The servo needs a nameplate that shows its type and rotation. It goes on the flat top of a black ABS case, in a recess 6.9 by 10.3 mm and 0.15 mm deep with 0.3 mm corners. Fingers rub over it when the servo is fitted, and it sees damp air and the odd smear of grease. An assembler places it by hand as one of the last steps, without a jig. It carries no load. 200,000 a year, as cheaply as possible.

Self-adhesive polyester film suits this: damp and grease don't soften it as they would paper. It is kiss-cut on its liner, so the assembler peels and places it in one movement.

At 0.1 mm thick it lies 0.05 mm below the rim of the recess, where fingers don't catch its edge. I make it 6.2 by 9.9 mm. That leaves 0.35 mm at each side one way and 0.2 mm the other, enough for placing by eye. The corners are rounded to 0.7 mm, more than the recess's 0.3, so they can't ride up in its corners and start to peel.

CAD program (CadQuery, mm):

```python
"""Label."""

import cadquery as cq

label_length, label_width, label_thickness, label_radius = 6.2, 9.9, 0.1, 0.7

label = (
    cq.Workplane("XY")
    .rect(label_length, label_width)
    .extrude(label_thickness)
    .edges("|Z")
    .fillet(label_radius)
)

result = label
```
